The controls of a benchtop chiller sit behind a sloping painted steel face. This part is the face's front skin: it covers the ends of eight pressed-in posts and holds two display windows in place.

- Flat area of the face: 106 mm high, 335 wide at the lower edge and wider above.
- Places are (right, up) in mm from the middle of the face's upper edge.
- Window panes, 1.5 thick and flush with the steel: 40 × 30 at (-133, -31) and 62 × 30 at (79, -31). Nothing else holds them.
- Keys, 18 × 18 with 4 mm corners, at (134, -66) and (-72, -31). They stand 1 mm above the steel and travel 0.5.
- Knob shaft, 6 across, at (134, -31), under a 30 mm knob.
- Four lamps at -98 across, and -19, -27, -35 and -43 up.
- Wiped with damp cloths. 3,000 a year.

A skin that only covers, locates and gets wiped can be a film: 0.5 mm PET, glued on and cut with a steel-rule die. All the openings are cut in one stroke, so they stay true to one another.

At 334 × 99 mm it just stays on the flat part of the face; film run over a bend would lift. The window openings are 36 × 26 and 58 × 26 mm, which leaves a 2 mm glued rim on every side of each pane to hold it.

The keys come through 19 mm openings with 0.5 mm of play all round. Since the film is 0.5 mm thick, a key stands 0.5 mm proud and ends flush when pressed. The knob hides its 10 mm hole. The lamps get 3 mm holes, and the 5 mm webs between them are the narrowest in the film, wide enough for a rule die.

The model, in build123d:

```python
"""Overlay."""

from build123d import *

Z = Vector(0, 0, 1)
CUT = Mode.SUBTRACT
UP = (Align.CENTER, Align.CENTER, Align.MIN)
WINDOWS = {"small": ((-133, -31), 36, 26), "large": ((79, -31), 58, 26)}
KNOB_AT, KEYS_AT, KEY = (134, -31), [(134, -66), (-72, -31)], 18
LAMPS_AT = [(-98, -19 - 8 * k) for k in range(4)]
FILM = 0.5


def toward(at, way, x=None):
    return Location(Plane(Vector(at), x_dir=x, z_dir=Vector(way)))


def rods(d, length, way, *places, mode=Mode.ADD):
    with Locations(*[toward(p, way) for p in places]):
        Cylinder(d / 2, length, align=UP, mode=mode)


def holes(d, depth, way, *places):
    rods(d, depth, way, *places, mode=CUT)


def pads(plane, w, h, r, depth, *places, mode=Mode.ADD):
    """Rectangles with corners of radius r, or slots if r is half their width."""
    with BuildSketch(plane) as s, Locations(*places):
        if r == min(w, h) / 2:
            SlotOverall(max(w, h), 2 * r, rotation=90 * (h > w))
        else:
            RectangleRounded(w, h, r) if r else Rectangle(w, h)
    extrude(s.sketch, depth, mode=mode)


with BuildPart() as p:
    pads(Plane.XY, 334, 99, 2, FILM, (0, -54))
    for at, w, h in WINDOWS.values():
        pads(Plane.XY, w, h, 1, FILM, at, mode=CUT)
    pads(Plane.XY, KEY + 1, KEY + 1, 4.5, FILM, *KEYS_AT, mode=CUT)  # keys stand through the film
    holes(10, FILM, Z, KNOB_AT)
    holes(3, FILM, Z, *LAMPS_AT)

result = p.part
```
